A toy robot's gear train sits in an open case beside each wheel. This part closes the case and supports the outer ends of its shafts. Points are (fore-aft, height) from axle and floor, depths from the robot's mid-plane, in mm.

- Case wall: ends at depth 27.2, where it wraps the gear train from 0.75 to 1.86 outside the teeth. It has 1.8 dowels at (10, 10.2) and (−11.1, 42.7), 1.4 long, and bosses for 2.3 screws at (−14.9, 24.6) and (14.9, 31.4).
- Gear pins, ISO 2338, 1.5 across and 14 long: (7.18, 22.70), (2.94, 31.79), (−6.94, 30.05), ending at depths 27.9, 27.6, 27.2. Their gears end at 26.7, 24.2, 20.3.
- Axle: journal 3 across at (0, 15), from depth 26.7, where the axle's gear ends, to 30.9, where the wheel's hub begins. The wheel itself, 30 across, begins at 29.5 and is hollow round its hub, 23 across.
- Wheel load: up to 55 N upward at depth 33.
- The pins must not come out; 400,000 a year.

With the wheel overhung, the axle's bearing should reach as far out as the hub allows. The cover's bearing therefore runs from depth 26.85 to 30.5 mm, 0.4 mm short of the hub, and the load acts only 2.5 mm beyond it. Its bore is 3.15 mm for the 3 mm journal, in a collar 5.6 mm across.

The rest is a 1.5 mm ABS plate that follows the case's wall, moulded with all bosses along one pull. Three posts reach in to 0.15 mm from the gears, which sets their end play. Their blind 1.62 mm bores hold the pins' tips loosely and shut the pins in. The pin at (7.18, 22.70) has the shortest support, because its gear reaches almost to the plate: it enters its bore by 1.05 mm, of which the lead-in takes 0.3 mm and the chamfer on the pin's end about as much again, which leaves about 0.45 mm.

The pins' standard lets their length vary by 0.5 mm either way, and the bores leave 0.25 mm beyond the tips, which keeps a floor of 0.55 mm over that first pin. The longest standard pin would hold the cover 0.25 mm off the case, and the shortest would leave the first pin without support. The pins are therefore ordered at 14 ± 0.1 mm. That leaves the first pin about 0.35 mm of support at least, and 0.15 mm beyond the longest pin for errors in the depth of case and cover.

Screws in 2.5 mm holes would let the shafts drift out of line, so two 1.9 mm holes fit over the dowels and place the cover.

The part in FreeCAD (millimetres):

```python
"""Gear cover."""

import math

import FreeCAD as App
import Part
from FreeCAD import Vector

THIN_WALL = 1.5
DRAFT = 1
SCREW_HOLE_D = 2.5
BOSS_D = 4.8
LEAD_IN = 0.3
WHEEL_D, WHEEL_W, TRACK = 30, 7, 66
HUB_FROM = 1.4
AXLE_Z = WHEEL_D / 2
JOURNAL_D = 3  # the outer journal: the knurls (2.25 over their crests) pass its bearing, and gear and wheel stop on its shoulders
RUNNING_PLAY = 0.15
PIN_D, PIN_L, PIN_FROMS = 1.5, 14, (13.9, 13.6, 13.2)  # ISO 2338, but ordered to within 0.1 of this length
MODULE = 0.5
SHIFT = 0.3
CENTRE_PLAY = 0.03
STAGES = [(10, 32), (10, 30), (10, 30), (8, 24)]  # (pinion, wheel), from the axle to the motor
STAGE_ANGLES = [47, 115, 190, 100]  # direction from each shaft to the next
FIRST_GEAR_L = 4.8
MIDDLE_GEAR_L = 6.2
GEAR_STEP = 2.5
FIRST_GEAR_AT = 15.5
END_PLAY = 0.15
MOTOR_NOSE = (6.15, 1.7)
CASE_TOP = 27.2
TIP_ROOM = 0.65
PIN_BOSS_D = 3.4
PIN_PLAY = 0.12
PIN_ROOM = 0.25  # beyond the pins' tips, so that a long pin doesn't hold the cover off the case
COVER_SCREWS = [(-14.9, 24.6), (14.9, 31.4)]
DOWELS, DOWEL_D, DOWEL_PLAY, DOWEL_BOSS_D = [(10, 10.2), (-11.1, 42.7)], 1.8, 0.1, 3.6  # they locate the cover


def shaft_centres():
    """The axle, the three gear pins and the motor shaft, in a gear case's frame."""
    centres = [(0, AXLE_Z)]
    for (pinion, wheel), angle in zip(STAGES, STAGE_ANGLES):
        span = MODULE * (pinion + wheel) / 2 + CENTRE_PLAY
        x, y = centres[-1]
        centres.append((x + span * math.cos(math.radians(angle)), y + span * math.sin(math.radians(angle))))
    return centres


SHAFTS = shaft_centres()
PINS = SHAFTS[1:4]
GEAR_ATS = [FIRST_GEAR_AT + k * GEAR_STEP for k in (2, 1, 0)]
GEAR_LS = [MIDDLE_GEAR_L, MIDDLE_GEAR_L, FIRST_GEAR_L]
OUTPUT_END, HUB_AT = GEAR_ATS[0] + MIDDLE_GEAR_L, (TRACK - WHEEL_W) / 2 + HUB_FROM


def slope(length, draft=DRAFT):
    return length * math.tan(math.radians(draft))


def post(diameter, length, draft=DRAFT):
    """A round boss or pin with draft: its tip at the origin, its root toward +z."""
    return Part.makeCone(diameter / 2, diameter / 2 + slope(length, draft), length)


def bore(depth, diameter):
    """A parallel hole with a lead-in, for a pin or an axle: its mouth at the origin, its floor toward +z."""
    hole = Part.makeCylinder(diameter / 2, depth)
    lead_in = Part.makeCone(diameter / 2 + LEAD_IN, diameter / 2 - 0.05, LEAD_IN + 0.05)
    return hole.fuse(lead_in)


def gear_room(grow, height):
    """The outline that wraps the gear train, grow beyond the teeth."""
    tips = [MODULE * (wheel / 2 + 1 - SHIFT) for _, wheel in STAGES] + [MOTOR_NOSE[0] / 2]
    rounds = [(Vector(*SHAFTS[k], height), tips[k] + grow) for k in (0, 1, 2, 4, 3)]
    ways = []
    for (a, ra), (b, rb) in zip(rounds, rounds[1:] + rounds[:1]):
        turn = App.Rotation(Vector(0, 0, 1), -math.degrees(math.acos((ra - rb) / (b - a).Length)))
        ways.append(turn.multVec((b - a).normalize()))
    edges = []
    for k, (centre, r) in enumerate(rounds):
        beyond, next_r = rounds[(k + 1) % len(rounds)]
        middle = (ways[k - 1] + ways[k]).normalize()
        edges.append(Part.Arc(centre + ways[k - 1] * r, centre + middle * r, centre + ways[k] * r).toShape())
        edges.append(Part.makeLine(centre + ways[k] * r, beyond + ways[k] * next_r))
    return Part.Face(Part.Wire(edges))


plate = gear_room(TIP_ROOM + 1.25, CASE_TOP).extrude(Vector(0, 0, THIN_WALL))
bosses, holes = [], []
for x, y in COVER_SCREWS:
    at = Vector(x, y, CASE_TOP)
    bosses.append(Part.makeCylinder(BOSS_D / 2 + 0.3, THIN_WALL, at))
    holes.append(Part.makeCylinder(SCREW_HOLE_D / 2, THIN_WALL, at))
for x, y in DOWELS:
    at = Vector(x, y, CASE_TOP)
    bosses.append(Part.makeCylinder(DOWEL_BOSS_D / 2 + 0.6, THIN_WALL, at))
    holes.append(bore(THIN_WALL, DOWEL_D + DOWEL_PLAY).translated(at))
for (x, y), gear_at, length, pin_from in zip(PINS, GEAR_ATS, GEAR_LS, PIN_FROMS):
    tip = gear_at + length + END_PLAY
    at = Vector(x, y, tip)
    bosses.append(post(PIN_BOSS_D + 0.1, CASE_TOP - tip).translated(at))
    holes.append(bore(pin_from + PIN_L + PIN_ROOM - tip, PIN_D + PIN_PLAY).translated(at))
# The axle's outer bearing reaches into the wheel
bearing = HUB_AT - 0.4 - OUTPUT_END - END_PLAY
at = Vector(*SHAFTS[0], OUTPUT_END + END_PLAY)
bosses.append(Part.makeCylinder(JOURNAL_D / 2 + 1.3, bearing, at))
holes.append(bore(bearing, JOURNAL_D + RUNNING_PLAY).translated(at))

cover = plate.multiFuse(bosses).removeSplitter()
result = cover.cut(holes).removeSplitter()
Part.show(result)
```
